In a model-aircraft servo, the output turns in a plastic roof just below the control arm. This part is the bearing between them.
- Roof: glass-filled nylon, 1.2 mm thick, with a 5.0 mm hole, counterbored from inside to 5.6 mm diameter and 0.3 deep.
- Journal: hardened steel, 3.97 mm diameter, running right through the roof.
- Below the roof, a 4.8 mm steel collar on the same shaft comes up to 0.15 mm from the roof's inner face and takes upward thrust.
- Side load up to 94 N at stall, either way; speed 62.5 rpm, swinging to and fro.
- Greased once, for life.
- It must not turn or creep out of the plastic.
- Works cost matters: 20,000 a year.

94 N on a 4.0 mm bore with about 1.0 mm of bearing length is 24 MPa, at only 13 mm/s. Greased phosphor bronze carries that, so a ball bearing would be money wasted.

The bush is turned from bar and reamed in the same set-up, so bore and outside are concentric. The 4.0 mm bore leaves 0.03 mm of running play. Outside, a straight knurl of 5.04 mm bites into the 5.0 mm hole and stops it turning.

A flange, 5.4 mm across and 0.3 thick, fills the counterbore's depth. It keeps the bush from leaving upward, and the steel collar below traps it from the other side. A 0.2 mm chamfer at the flange end of the bore leads the journal in, and the other end is tapered outside to start the press.

CAD program (build123d, mm):

```python
"""Output bush. Its seat has a straight knurl, drawn as a plain cylinder over the tips, which bites into the plastic roof"""

from build123d import *

case_height = 21.5
lead_in = 0.2
turret_ceiling = 20.3
bush_bore_d, bush_d, bush_flange_d, bush_flange, bush_grip = 4.0, 5.0, 5.4, 0.3, 0.04
bush_length = case_height - turret_ceiling


def downward(x, y, z):
    """For a hole that is sunk into an underside."""
    return Plane((x, y, z), z_dir=(0, 0, -1))


def turned(profile):
    """The solid that a profile of (diameter, height) sweeps about Z."""
    with BuildPart() as blank:
        with BuildSketch(Plane.XZ):
            with BuildLine():
                Polyline(*[(d / 2, z) for d, z in profile], close=True)
            make_face()
        revolve()
    return blank.part


def bush_profile():
    outside = bush_d + bush_grip
    return [(bush_flange_d, 0), (bush_flange_d, bush_flange), (outside, bush_flange), (outside, bush_length - lead_in), (outside - lead_in, bush_length)]


with BuildPart() as bush:
    add(turned([(0, 0), *bush_profile(), (0, bush_length)]))
    with Locations(downward(0, 0, 0)):
        CounterSinkHole(bush_bore_d / 2, bush_bore_d / 2 + lead_in, None, 90)

result = bush.part
```
